Under the inverter's tub, a slot about 21 mm high stays open at the back of the lower cover. The apron closes it and must stay in place when that cover is taken off. 30,000 a year; outdoors, −20 to 50 °C; no load but handling.

Coordinates in mm: x from the centreline, y back from the front, z up from the unit's foot.

- Above: the tub's flange, lower edge at z 23.5.
- Below: the inside of the cover's skirt, an arc of R1035 with its lowest point at z 2.2, rising to both sides.
- In front: the cover's ribs end at y 18.5. Its screw seats reach up to z 14.1 beyond x ±128.
- Both sides: a tongue on each trim, x 123 to 130.5, y 24.5 to 26.5 and z 14.2 to 22.8, with a 4 mm square hole at x ±127, z 18.5.

Assembly pushes it in from the front, without tools.

The apron has to fill a curved slot and hold itself, so it is one PC-ABS moulding with its own hooks.

A 2 mm plate lies level with the trims' tongues, from y 24.5 to 26.5. Its lower edge repeats the skirt's R1035 about 0.8 above it, and its top at z 23 stays 0.5 under the tub's flange. Between the tongues the plate ends at x ±122.5, 0.5 short of them.

At each end an ear laps over the front of the tongue and stops the apron going too far. From the ear a hook, 2.2 x 3.6, passes through the square hole. Its barb reaches 1.4 past the hole's edge and sits 0.1 behind the tongue. The plate bows while the barbs go through; the hole leaves the hook 1.7 to move inward, which is enough for those 1.4.

A rib 3 deep along the top edge stiffens the long plate. The ears start at z 14.5, clear of the cover's screw seats.

A plate that ended at x ±122.5 all the way down would leave the slot's lower corners open: under each tongue, between the plate's end and the screw seat, a hole about 6 wide and 4 high. So the plate has a tab at each end that fills it, out to x ±127.5 and up to z 13.7, with its lower edge on the same arc. The tab stays 0.5 clear of the tongue above it and of the screw seat beside it.

The part in OpenSCAD (millimetres):

```openscad
// Apron.

$fn = 96;

FASCIA_DEPTH = 26.5;
WALL = 2.5;
RIB = 1.5;
BOTTOM_R = 1035;
LUG_Z = [14, 23];
APRON_HALF = 122.5;
APRON_TAB = [127.5, 13.7];  // half width and top of the tabs under the trims' tongues
APRON_Y = 24.5;
APRON_PEG = 4;
APRON_PEG_AT = [127, 18.5];
APRON_HOOK = [2.2, 3.6];
APRON_BARB = [1.5, 1.8];
APRON_CATCH = FASCIA_DEPTH + 0.1;  // the apron bows to snap into the trims

t = APRON_HOOK[0];
height = APRON_HOOK[1];
barb = APRON_BARB[0];
lead = APRON_BARB[1];
edge = APRON_PEG_AT[0] + APRON_PEG / 2 - 0.1;

// How far an arc has left its tangent, x from the apex.
function sag(x, radius) = radius - sqrt(radius * radius - x * x);

module span(x0, x1, y0, y1) {
    polygon([[x0, y0], [x1, y0], [x1, y1], [x0, y1]]);
}

// A front view, its x and y being the product's x and z, from depth y0 to y1.
module prism(y0, y1) {
    translate([0, y1, 0])
        rotate([90, 0, 0])
            linear_extrude(y1 - y0)
                children();
}

module hook() {
    translate([0, 0, APRON_PEG_AT[1]])
        linear_extrude(height, center = true)
            polygon([
                [edge - t, APRON_Y],
                [edge, APRON_Y],
                [edge, APRON_CATCH],
                [edge + barb, APRON_CATCH],
                [edge + barb, APRON_CATCH + 0.3],
                [edge - 0.1, APRON_CATCH + lead],
                [edge - t + 0.1, APRON_CATCH + lead]
            ]);
}

// Straight on top, with an arc along the bottom that runs on under a tab at each end.
module plate() {
    polygon(concat(
        [for (k = [0 : $fn])
            let (x = APRON_TAB[0] * (2 * k / $fn - 1))
            [x, WALL + 0.5 + sag(x, BOTTOM_R)]],
        [APRON_TAB, [APRON_HALF, APRON_TAB[1]], [APRON_HALF, LUG_Z[1]],
         [-APRON_HALF, LUG_Z[1]], [-APRON_HALF, APRON_TAB[1]], [-APRON_TAB[0], APRON_TAB[1]]]
    ));
}

union() {
    for (side = [0, 1])
        mirror([side, 0, 0]) {
            prism(APRON_Y - 2, APRON_Y)
                span(APRON_HALF - RIB, edge - 0.2, LUG_Z[0] + 0.5, LUG_Z[1]);
            hook();
        }
    prism(APRON_Y, FASCIA_DEPTH)
        plate();
    // stiffening rib
    prism(APRON_Y - 3, APRON_Y)
        span(0.2 - edge, edge - 0.2, LUG_Z[1] - 2, LUG_Z[1]);
}
```
